Main housing of a hobby servo, 50,000 a year, indoors. Datum: seam z = 0, +z to the open back, y lengthwise from centre; mm.

Back side:
- Motor 15.5 across, flats 12, boss 4.8 x 1.2, front at z 2.2, y -10.5, turned -15°; two M1.6 screws at radius 5.5.
- Sensor 13 x 4.6, key 2, shaft 3, front at z 2.2, y 10.1; one clamp screw.
- Board 18 wide, underside at z 21; wires leave at +y.

Gear side:
- Bearing bore 5 at y 10.1, z -1.1 to -3.6, loaded 140 N.
- Pin 1.5 at y -1.05, end z 4.8; its 16.2 wheel spans z 0.55 to -0.25.
- Pin 1.2 at y -10.65, end z -1.5; its 16.2 wheel starts at z -0.75 and is hollow, 7.7 across, to z -3.6.
- Motor pinion 3.8 across, to z -0.65.
- Cover inside 17.95 x 37.95, pressed on.

Case screws: 2 mm holes on 35.2 x 15.2. Frame opening: 41 x 20.5.

Both sides need their axes true to each other, so one 1.4 mm deck carries everything. I mould it in glass-filled nylon, with 1.2 mm walls and half a degree of draft.

The motor's boss centres in a 4.84 mm seat. A hood closes over the pinion, open only where the first wheel meshes, and holds the short pin inside the hollow wheel. The centre pin is pressed into a blind boss.

The bearing sits on a hollow boss, 4.99 mm outside, with a 3.3 mm hole for the sensor shaft. At 140 N and a 1.25 mm lever its root sees about 18 MPa.

The sensor seat is 13.2 mm wide, so the can can centre itself before its screw clamps it; its key wedges in a tapered slot. Four wall ribs carry the board.

A lip with twelve crush ribs, each 0.04 mm tight, grips the cover. It is cut back where the two wheels pass.

The model, in CadQuery:

```python
"""Middle case."""

import math
import cadquery as cq

CASE_L, CASE_W, CASE_H = 40.2, 20.2, 20.3
CASE_WALL, CASE_CORNER, SEAM_EDGE, DRAFT, ROOT_BLEND = 1.2, 1.2, 0.15, 0.5, 0.3
SEAM_L, SEAM_W = (size - 2 * CASE_H * math.tan(math.radians(DRAFT)) for size in (CASE_L, CASE_W))
DECK_SINK, DECK_T = 0.8, 1.4  # the gear deck lies behind the seam
DECK_BACK = DECK_SINK + DECK_T
RIM_LEDGE, RIM_LIP_H = 0.6, 0.7
POST_X, POST_Y, POST_R, POST_H, POST_HOLE = 7.6, 17.6, 1.9, 1.5, 2.0
LEAD_NOTCH_W, LEAD_NOTCH_H = 6.6, 1.2
LIP_H, LIP_T, LIP_PLAY, LIP_GAP = 1.3, 0.9, 0.1, 4.4  # it locates the cover
CRUSH_D, CRUSH_TIGHT, CRUSH_X, CRUSH_Y = 0.8, 0.04, 4.4, (7.0, 14.4)  # crush ribs on the lip
RIB_T, CRADLE_H = 0.9, 4.0
BOARD_RIB_X, BOARD_RIB_Y, BOARD_RIB_T = 8.0, (-12.6, 6.4), 0.8  # the board's seat
STAGE_1 = (0.3, 10, 53, 0.4, -0.4, 3.82, 16.2, 15.3, 0.3)
STAGE_2 = (0.34, 10, 46, 0.5, -0.26, 4.34, 16.2, 15.1, 0.15)
MIDDLE_CENTRES, LAST_CENTRES = 9.6, 11.15  # with the shifts
OUTPUT_Y = 10.1
CENTRE_Y = OUTPUT_Y - LAST_CENTRES
MOTOR_Y = CENTRE_Y - STAGE_1[0] * (STAGE_1[1] + STAGE_1[2]) / 2
SHORT_Y = CENTRE_Y - MIDDLE_CENTRES
END_PLAY = 0.1
FACE_GAP = 0.4  # between wheels that overlap; 0.2 is left when both use up their end play
GEAR_1_AT, GEAR_1_FACE = -0.55, 0.8
GEAR_2_AT = GEAR_1_AT + GEAR_1_FACE + FACE_GAP + END_PLAY
THRUST_PAD = GEAR_1_AT - END_PLAY / 2
HOOD_D, HOOD_ROOM, HOOD_H, HOOD_TOP, GEAR_ROOM = 7.0, 1.0, 2.2, 3.5, 0.15
CENTRE_PIN, SHORT_PIN = (1.5, 16, -4.8), (1.2, 10, 1.5)
PIN_BOSS_D = 3.8
BORE_LEAD = 0.3
PIN_TIGHT = 0.015
SLIP_FIT = 0.01
MOTOR_PLAY = 0.04
LOWER_BEARING, LOWER_AT = (5, 8, 2.5), 1.1  # MR85ZZ
LOWER_SHOULDER_D = 5.6
COVER_WALL = 0.95
COVER_POST_R = 1.7
MOTOR_D, MOTOR_FLATS, MOTOR_TURN = 15.5, 12.0, -15
MOTOR_BOSS_D = 4.8
MOTOR_SCREW_R = 5.5
POT_D, POT_H, POT_EDGE, POT_KEY_W = 13.0, 4.6, 0.3, 2.0
POT_SEAT_H, POT_FLOAT, KEY_WEDGE = 3.0, 0.1, 5  # it floats until the output gear has centred it; its key wedges in the slot
POT_SHAFT_D = 3.0
POT_SCREW_R, POT_SCREW_TURN, POT_BOSS_D, POT_PILOT = 8.3, -55, 4.6, 1.75
POT_BOSS_H = POT_H - 0.05  # a little short, so that the screw's head bears on the can
MOTOR_SCREW = (1.6, 3, 3.0, 1.0)  # ISO 7046
MOTOR_SCREW_SINK, MOTOR_SCREW_BELOW = 3.6, 0.1  # ISO 15065 countersink, and so much deeper
CORNERS = [(sx, sy) for sx in (-1, 1) for sy in (-1, 1)]


def polar(radius, degrees):
    return radius * math.cos(math.radians(degrees)), radius * math.sin(math.radians(degrees))


def level(z):
    return cq.Workplane("XY", origin=(0, 0, z))


def disc(diameter, z, height, x=0.0, y=0.0, taper=0.0):
    start = cq.Workplane("XY", origin=(x, y, z)).circle(diameter / 2)
    if not taper:
        return start.extrude(height)
    end = diameter / 2 - abs(height) * math.tan(math.radians(taper))
    return start.workplane(offset=height).circle(end).loft()


def panel(width, length, corner):
    return cq.Sketch().rect(width, length).vertices().fillet(corner)


def room_outline(width, length, post, z, grow=0.0, corner=0.4):
    """The inside of a case half, between its four corner posts."""
    x, y = width / 2 + grow, length / 2 + grow
    post_x, post_y = POST_X - post + grow, POST_Y - post + grow
    quarter = [(x, post_y), (post_x, post_y), (post_x, y)]
    points = (
        quarter
        + [(-px, py) for px, py in reversed(quarter)]
        + [(-px, -py) for px, py in quarter]
        + [(px, -py) for px, py in reversed(quarter)]
    )
    wire = cq.Wire.makePolygon([cq.Vector(px, py, z) for px, py in points], close=True)
    face = cq.Face.makeFromWires(wire)
    at_posts = [v for v in face.Vertices() if abs(v.X) < x - 0.01 and abs(v.Y) < y - 0.01]
    face = face.fillet2D(post - grow, at_posts)
    on_walls = [v for v in face.Vertices() if abs(v.X) > x - 0.01 or abs(v.Y) > y - 0.01]
    return face.fillet2D(max(corner + grow, 0.2), on_walls).outerWire()


def cover_room(z, height, grow=0.0):
    outline = room_outline(SEAM_W - 2 * COVER_WALL, SEAM_L - 2 * COVER_WALL, COVER_POST_R, z, grow)
    return cq.Workplane(obj=outline).toPending().extrude(height)


def hood(diameter, y, z, height):
    """A disc over the motor, cut back where the first gear passes."""
    return disc(diameter, z, height, y=y).cut(disc(STAGE_1[6] + 2 * GEAR_ROOM, z, height, y=CENTRE_Y))


def wedge(mouth_w, height, side, floor, y):
    """The outline of a slot that is wider at its mouth, across the case."""
    floor_w = mouth_w - 2 * height / math.tan(math.radians(side))
    return (
        cq.Workplane("XZ", origin=(0, y, 0))
        .polyline([
            (-floor_w / 2, floor),
            (floor_w / 2, floor),
            (mouth_w / 2, floor + height),
            (-mouth_w / 2, floor + height),
        ])
        .close()
    )


MOTOR_PLACE = cq.Location((0, MOTOR_Y, 0), (0, 0, 1), MOTOR_TURN)
MOTOR_SCREWS = [(x, MOTOR_Y + y) for x, y in (polar(r, MOTOR_TURN) for r in (-MOTOR_SCREW_R, MOTOR_SCREW_R))]
POT_SCREW_X, POT_SCREW_Y = polar(POT_SCREW_R, POT_SCREW_TURN)[0], OUTPUT_Y + polar(POT_SCREW_R, POT_SCREW_TURN)[1]
POSTS = [(sx * POST_X, sy * POST_Y) for sx, sy in CORNERS]
POST_TOP = CASE_H + POST_H


def lead_notch(reach):
    """The wires' way out through the end wall."""
    floor, top = CASE_H - LEAD_NOTCH_H, POST_TOP
    return wedge(LEAD_NOTCH_W + 0.4, top - floor, 85, floor, POST_Y).extrude(-reach).edges("|Y and <Z").fillet(0.5)


inner_w, inner_l = CASE_W - 2 * CASE_WALL, CASE_L - 2 * CASE_WALL

# Box, with the lip and the posts that take the bottom cover
seam = panel(SEAM_W, SEAM_L, CASE_CORNER - (CASE_W - SEAM_W) / 2)
rim = panel(CASE_W, CASE_L, CASE_CORNER)
case = (
    cq.Workplane("XY")
    .placeSketch(seam, rim.moved(cq.Location((0, 0, CASE_H))))
    .loft()
    .faces("<Z")
    .edges()
    .chamfer(SEAM_EDGE)
)
rim_lip = panel(CASE_W - 2 * RIM_LEDGE, CASE_L - 2 * RIM_LEDGE, CASE_CORNER)
case = case.union(level(CASE_H).placeSketch(rim_lip).extrude(POST_H))
for width, length in ((CASE_W, 2 * (POST_Y - POST_R)), (2 * (POST_X - POST_R), CASE_L)):
    case = case.cut(level(CASE_H + RIM_LIP_H).rect(width, length).extrude(POST_H))
mouth = room_outline(inner_w, inner_l, POST_R, CASE_H, corner=2 * ROOT_BLEND)
narrowing = (CASE_H - DECK_BACK) * math.tan(math.radians(DRAFT))
floor_outline = room_outline(inner_w, inner_l, POST_R, DECK_BACK, -narrowing, corner=2 * ROOT_BLEND)
case = case.cut(cq.Workplane(obj=mouth).toPending().extrude(POST_H))
case = case.cut(cq.Workplane(obj=cq.Solid.makeLoft([mouth, floor_outline], True)))
case = case.edges().filter(lambda e: abs(e.Center().z - DECK_BACK) < 0.01).fillet(ROOT_BLEND)
case = case.cut(lead_notch(POST_H + POST_R))

# Four ribs on the long walls carry the board
rib_w = inner_w / 2 + 0.3 - BOARD_RIB_X
rib_h = CASE_H + RIM_LIP_H - DECK_BACK
rib_grow = 2 * rib_h * math.tan(math.radians(DRAFT))
for way in (-1, 1):
    for y in BOARD_RIB_Y:
        case = case.union(
            cq.Workplane("XY", origin=(way * (BOARD_RIB_X + rib_w / 2), y, CASE_H + RIM_LIP_H))
            .rect(rib_w, BOARD_RIB_T)
            .workplane(offset=-rib_h)
            .rect(rib_w + rib_grow, BOARD_RIB_T + rib_grow)
            .loft(ruled=True)
        )

# Motor cradle: a cross rib on one flat and two short ribs on the other
cradle = (
    cq.Sketch()
    .push([(-3.6, MOTOR_Y - MOTOR_D / 2), (-0.6, MOTOR_Y - MOTOR_D / 2)])
    .rect(RIB_T, MOTOR_D / 2)
    .reset()
    .push([MOTOR_PLACE])
    .rect(MOTOR_D, MOTOR_FLATS + 0.2, mode="s")
    .reset()
    .push([MOTOR_PLACE * cq.Location((0, MOTOR_FLATS / 2 + 0.1 + RIB_T / 2, 0))])
    .rect(2 * CASE_W, RIB_T)
    .reset()
    .rect(inner_w, inner_l, mode="i")
)
case = case.union(level(DECK_BACK).placeSketch(cradle).extrude(CRADLE_H, taper=DRAFT))
case = case.union(disc(PIN_BOSS_D + 0.8, DECK_BACK, -CENTRE_PIN[2] + 1 - DECK_BACK, y=CENTRE_Y, taper=DRAFT))

# Potentiometer seat with its key slot and screw boss
case = case.union(disc(POT_D + 2 * (POT_FLOAT + RIB_T), DECK_BACK, POT_SEAT_H, y=OUTPUT_Y, taper=DRAFT))
case = case.union(disc(POT_BOSS_D, DECK_BACK, POT_BOSS_H, POT_SCREW_X, POT_SCREW_Y, taper=DRAFT))
case = case.cut(disc(POT_D + 2 * POT_FLOAT, DECK_BACK, POT_H, y=OUTPUT_Y, taper=-DRAFT))
mouth_w = POT_KEY_W - 2 * CRUSH_TIGHT + 2 * (POT_SEAT_H - POT_EDGE) * math.tan(math.radians(KEY_WEDGE))
case = case.cut(wedge(mouth_w, POT_SEAT_H, 90 - KEY_WEDGE, DECK_BACK, OUTPUT_Y + POT_D / 2).extrude(1.2, both=True))
case = case.cut(disc(POT_PILOT, DECK_BACK + POT_BOSS_H, -POT_BOSS_H - DECK_BACK, POT_SCREW_X, POT_SCREW_Y, taper=DRAFT))

# Gear side: the lip round the sunk deck, cut back where the first two wheels pass
case = case.union(cover_room(0, -LIP_H, -LIP_PLAY))
case = case.faces("<Z").edges().chamfer(0.2)
case = case.cut(cover_room(DECK_SINK, -DECK_SINK - LIP_H, -LIP_PLAY - LIP_T))
rib_x, rib_y = (size / 2 - COVER_WALL + CRUSH_TIGHT - CRUSH_D / 2 for size in (SEAM_W, SEAM_L))
spots = [(rib_x, y) for y in CRUSH_Y] + [(CRUSH_X, rib_y)]
crush_ribs = (
    cq.Workplane("XY")
    .pushPoints([(sx * x, sy * y) for sx, sy in CORNERS for x, y in spots])
    .circle(CRUSH_D / 2)
    .extrude(0.1 - LIP_H)
    .faces("<Z")
    .edges()
    .chamfer(0.25)
)
case = case.union(crush_ribs)
case = case.cut(disc(STAGE_1[6] + 2 * GEAR_ROOM + 0.1, DECK_SINK, -DECK_SINK - LIP_H, y=CENTRE_Y))
case = case.cut(level(0).center(0, CENTRE_Y).rect(CASE_W, LIP_GAP).extrude(-LIP_H))
gear_2_room = FACE_GAP - GEAR_2_AT
case = case.cut(disc(STAGE_2[6] + 2 * (GEAR_ROOM + 0.05), gear_2_room, -LIP_H, y=SHORT_Y))
for width, y0, y1 in (
    (2 * (CRUSH_X - CRUSH_D), SHORT_Y - STAGE_2[6], SHORT_Y),
    (2 * POST_X, -POST_Y, SHORT_Y),
    (CASE_W, SHORT_Y - LIP_GAP / 2, SHORT_Y + LIP_GAP / 2),
):
    case = case.cut(level(gear_2_room).center(0, (y0 + y1) / 2).rect(width, y1 - y0).extrude(-LIP_H))

# Bearing boss with its ribs, thrust pad, and the hood over the pinion
case = case.union(
    level(DECK_SINK).center(0, OUTPUT_Y).rect(SEAM_W - 2 * COVER_WALL - LIP_T, RIB_T).extrude(-LIP_H)
)
case = case.union(disc(LOWER_SHOULDER_D, DECK_SINK, -DECK_SINK - LOWER_AT, y=OUTPUT_Y, taper=1))
case = case.union(disc(LOWER_BEARING[0] - SLIP_FIT, -LOWER_AT, 0.1 - LOWER_BEARING[2], y=OUTPUT_Y))
case = case.faces("<Z").edges().chamfer(0.3)
case = case.union(disc(PIN_BOSS_D, DECK_SINK, -DECK_SINK - THRUST_PAD, y=CENTRE_Y))
case = case.union(hood(HOOD_D, MOTOR_Y, DECK_SINK, -DECK_SINK - HOOD_H))
case = case.union(hood(PIN_BOSS_D + 0.6, SHORT_Y, -HOOD_H, HOOD_H - HOOD_TOP))
case = case.cut(disc(MOTOR_BOSS_D + MOTOR_PLAY, DECK_BACK, -DECK_BACK - HOOD_ROOM, y=MOTOR_Y, taper=DRAFT))

# Holes: pins with their lead-ins, sensor shaft, motor screws, case screws
for y, (d, _, floor), fit, top in ((CENTRE_Y, CENTRE_PIN, -PIN_TIGHT, THRUST_PAD), (SHORT_Y, SHORT_PIN, SLIP_FIT, HOOD_TOP)):
    case = case.cut(disc(d + fit, -floor, floor - top, y=y))
    case = case.cut(disc(d + BORE_LEAD, -top, BORE_LEAD, y=y, taper=30))
case = case.cut(disc(POT_SHAFT_D + 0.35, DECK_BACK, -DECK_BACK - LOWER_AT - LOWER_BEARING[2], y=OUTPUT_Y, taper=DRAFT))
deck_face = cq.Workplane(cq.Plane(origin=(0, 0, DECK_SINK), xDir=(1, 0, 0), normal=(0, 0, -1)))
case = (
    case.copyWorkplane(deck_face)
    .pushPoints([(x, -y) for x, y in MOTOR_SCREWS])
    .cskHole(MOTOR_SCREW[0] + 0.2, MOTOR_SCREW_SINK + 2 * MOTOR_SCREW_BELOW, 90, depth=DECK_T)
)
for x, y in POSTS:
    for way in (-1, 1):
        case = case.cut(disc(POST_HOLE, POST_TOP / 2, way * POST_TOP / 2, x, y, taper=-DRAFT))

result = case
```
